Cylinder of a miniature gripper, 3,000 a year. Datum: centre of its lower face; X along jaw travel, Z up.
- Oval piston, 13.7 × 8.7 mm, O-ring of 1 mm cord in a groove 0.65 mm deep. The groove spans Z 5.1 to 6.4 with the jaws closed and 7.1 to 8.4 open; the disc's underside never drops below 4.4. The piston's boss must stop at Z 9.8.
- 8 bar on either side; M3 hose fittings at +X. Air may also come through the mounting plate, drilled to suit this part. M2 set screws, 2 mm long, plug the plate inlets while hoses are used; with plate feed, the user plugs the M3 ports.
- Below: a 20 × 16 mm housing. Its O-ring seals against this part's lower face, from an oval groove 15 × 10 mm inside and 17.2 × 12.2 mm outside, centred on the datum. M1.6 screws, 12 mm long, at (7.7, 5.7) and (−7.7, −5.7) reach 2 mm into it. Dowels, 2 mm, stand on the other diagonal.
- Plate on top: M2 screws at (0, ±6); 3 mm sleeves at (4, 2) and (−4, −2).
- Switch bracket at −X: M1.6 screws at Y ±3.4, Z 4.8; 1.5 mm peg at Y 0, Z 7.2.
- Height at most 14 mm.

Aluminium 7075 keeps the mass low and holds small threads; hard anodising gives the seal a wear-resistant bore. Everything is milled from bar in four set-ups.

The bore is 14 × 9 mm and blind at 9.8 mm, so its roof is the stop. The block is 12 mm high, which leaves a roof of 2.2 mm.

A squeezed seal that crosses a port edge can be cut. Up to Z 4.4 the bore is therefore 0.3 mm wider a side, and the lower port opens only there. A 30° ramp then squeezes the seal before its working range. The upper port feeds a 1 mm duct at Z 9.1, above the seal's highest position.

For plate feed, one M2 inlet goes straight through the roof. The other leads down a 1 mm duct to a notch in the wide mouth. The body screws' heads sink 2 mm into the top face, so the plate lies flat.

CAD program (build123d, mm):

```python
"""Cylinder block. Blind oval bore, two side ports, and the end mounting face."""

import math
from build123d import *

M1_6, M2, M3, M4 = 1.6, 2, 3, 4
PITCH = {M1_6: 0.35, M2: 0.4, M3: 0.5, M4: 0.7}
TAP_DRILL = {M1_6: 1.25, M2: 1.6, M3: 2.5, M4: 3.3}
DRILL_POINT = 140
EDGE = 0.2  # broken edges
LEAD_IN = 0.3
SEAL_RAMP = 30  # degrees, wherever a seal is pushed onto its seat
CORNER = 0.3
CORNER_X, CORNER_Y = 7.7, 5.7  # body screws on one diagonal, dowels on the other
BODY_SCREWS = [(CORNER_X, CORNER_Y), (-CORNER_X, -CORNER_Y)]
DOWELS = [(CORNER_X, -CORNER_Y), (-CORNER_X, CORNER_Y)]
DOWEL_D = 2.0
DOWEL_SEAT = 2.2
DOWEL_DRILL, DOWEL_DRILL_DEPTH = 1.8, 2.7
BLOCK_W, BLOCK_D, BLOCK_H = 19.8, 15.8, 12.0
BORE_L, BORE_W, BORE_DEPTH = 14.0, 9.0, 9.8
MOUTH_OUT, MOUTH_H = 0.3, 4.4  # the bore is this much wider to above the lower port, so the seal passes it unsqueezed
PORT, PORT_SINK = M3, 3.3  # M3 air fittings
CLOSE_PORT, OPEN_PORT = (-4.5, 8.5), (-1.0, 2.8)
PORT_DEPTH, DUCT_D, DUCT_AT, DUCT_DEPTH = 3.0, 1.0, (-4.1, 9.1), 6.4  # the closing duct enters above the seal's travel
SCREW_CLEAR, HEAD_CLEAR, HEAD_SINK = 1.8, 3.2, 2.0  # for M1.6 socket screws
FIXINGS, FIXING_DEPTH = [(0, 6.0), (0, -6.0)], 3.0  # end mounting, M2
SLEEVES = [(4.0, 2.0), (-4.0, -2.0)]
SLEEVE_D = 3.0
SLEEVE_SEAT = 1.4
SLEEVE_EDGE = 0.1
CLOSE_INLET, OPEN_INLET = (4.0, -2.6), (-5.5, 5.2)
INLET_DEPTH = 2.6
NOTCH_D, NOTCH_W, NOTCH_Z, NOTCH_AT = 7.0, 1.0, 2.4, (-3.9, 2.4)  # joins the opening inlet to the bore's wide mouth
BRACKET_Z = 4.8  # above the body joint
SENSOR_Y = 3.4
BRACKET_THREAD_DEPTH = 2.6
PEG_Z = 2.4
PEG_HOLE = 1.8
PEG_HOLE_DEPTH = 1.2
DOWN = (Align.CENTER, Align.CENTER, Align.MAX)
UP = (Align.CENTER, Align.CENTER, Align.MIN)


def drill_depth(d, depth):
    """How deep the tap drill's full diameter goes for a blind thread of that depth."""
    return math.ceil(20 * (depth + 1.55 * PITCH[d])) / 20


def point_length(d):
    return d / 2 / math.tan(math.radians(DRILL_POINT / 2))


def ramp_length(rise):
    """How long a seal's lead-in is for that rise a side."""
    return rise / math.tan(math.radians(SEAL_RAMP))


def drilled(d, depth, flat=False):
    """A blind hole down from z = 0, with its drill point."""
    with BuildPart(mode=Mode.PRIVATE) as hole:
        Cylinder(d / 2, depth, align=DOWN)
        if not flat:
            with Locations((0, 0, -depth)):
                Cone(0, d / 2, point_length(d), align=DOWN)
    return hole.part


def sunk(d):
    """A 90 degree countersink of that diameter, down from z = 0."""
    with BuildPart(mode=Mode.PRIVATE) as sink:
        Cone(0, d / 2, d / 2, align=DOWN)
    return sink.part


def tapped(d, depth, sink=None, flat=False):
    """A blind tapped hole down from z = 0: countersink, thread and the tap drill beyond it."""
    with BuildPart(mode=Mode.PRIVATE) as hole:
        add(drilled(TAP_DRILL[d], drill_depth(d, depth), flat))
        Cylinder(d / 2, depth, align=DOWN)
        add(sunk(sink or d + EDGE))
    return hole.part


def side(x, y=0.0, z=0.0, way=1):
    """The plane through that point which looks along +x or -x."""
    return Plane((x, y, z), z_dir=(way, 0, 0))


def dowel_seat():
    """A reamed blind hole down from z = 0, with its lead-in."""
    with BuildPart(mode=Mode.PRIVATE) as seat:
        add(drilled(DOWEL_DRILL, DOWEL_DRILL_DEPTH))
        Cylinder(DOWEL_D / 2, DOWEL_SEAT, align=DOWN)
        add(sunk(DOWEL_D + 2 * LEAD_IN))
    return seat.part


with BuildPart() as block:
    with BuildSketch() as plan:
        Rectangle(BLOCK_W, BLOCK_D)
        chamfer(plan.vertices(), CORNER)
    extrude(amount=BLOCK_H)
    with BuildSketch():
        SlotOverall(BORE_L, BORE_W)
    extrude(amount=BORE_DEPTH, mode=Mode.SUBTRACT)

    # The bore's wide mouth, and the ramp that squeezes the seal above the lower port
    with BuildSketch() as mouth:
        SlotOverall(BORE_L + 2 * MOUTH_OUT, BORE_W + 2 * MOUTH_OUT)
    extrude(amount=MOUTH_H, mode=Mode.SUBTRACT)
    with BuildSketch(Plane.XY.offset(MOUTH_H)):
        add(mouth.sketch)
    extrude(amount=2 * ramp_length(MOUTH_OUT), taper=SEAL_RAMP, mode=Mode.SUBTRACT)
    joint, end = block.faces().sort_by(Axis.Z)[0], block.faces().sort_by(Axis.Z)[-1]
    chamfer(joint.edges() + end.edges(), EDGE)

    # Side ports: the upper one closes the jaws, the lower one opens them
    with Locations(side(BLOCK_W / 2, *CLOSE_PORT)):
        add(tapped(PORT, PORT_DEPTH, PORT_SINK, flat=True), mode=Mode.SUBTRACT)
    with Locations(side(BLOCK_W / 2, *DUCT_AT)):
        add(drilled(DUCT_D, DUCT_DEPTH), mode=Mode.SUBTRACT)
    with Locations(side(BLOCK_W / 2, *OPEN_PORT)):
        CounterSinkHole(PORT / 2, PORT_SINK / 2, BLOCK_W / 2, 90)

    # End face: body screws, fixing threads, sleeve seats and direct air inlets
    with Locations((0, 0, BLOCK_H)):
        with Locations(*BODY_SCREWS):
            CounterBoreHole(SCREW_CLEAR / 2, HEAD_CLEAR / 2, HEAD_SINK)
        with Locations(*FIXINGS):
            add(tapped(M2, FIXING_DEPTH), mode=Mode.SUBTRACT)
        with Locations(*SLEEVES):
            Hole(SLEEVE_D / 2, SLEEVE_SEAT)
            Cone(SLEEVE_D / 2, SLEEVE_D / 2 + SLEEVE_EDGE, SLEEVE_EDGE, align=DOWN, mode=Mode.SUBTRACT)
        with Locations(CLOSE_INLET):
            CounterSinkHole(M2 / 2, (M2 + EDGE) / 2, BLOCK_H / 2, 90)
        with Locations(OPEN_INLET):
            add(tapped(M2, INLET_DEPTH), mode=Mode.SUBTRACT)
            add(drilled(DUCT_D, BLOCK_H - NOTCH_Z), mode=Mode.SUBTRACT)
    with Locations((*NOTCH_AT, NOTCH_Z)):
        Cylinder(NOTCH_D / 2, NOTCH_W, align=UP, mode=Mode.SUBTRACT)

    # Dowel seats, the bracket's threads and the hole for its peg
    with Locations(*[Plane((x, y, 0), z_dir=(0, 0, -1)) for x, y in DOWELS]):
        add(dowel_seat(), mode=Mode.SUBTRACT)
    with Locations(*[side(-BLOCK_W / 2, y, BRACKET_Z, -1) for y in (SENSOR_Y, -SENSOR_Y)]):
        add(tapped(M1_6, BRACKET_THREAD_DEPTH), mode=Mode.SUBTRACT)
    with Locations(side(-BLOCK_W / 2, 0, BRACKET_Z + PEG_Z, -1)):
        add([drilled(PEG_HOLE, PEG_HOLE_DEPTH), sunk(PEG_HOLE + 2 * LEAD_IN)], mode=Mode.SUBTRACT)

result = block.part
```
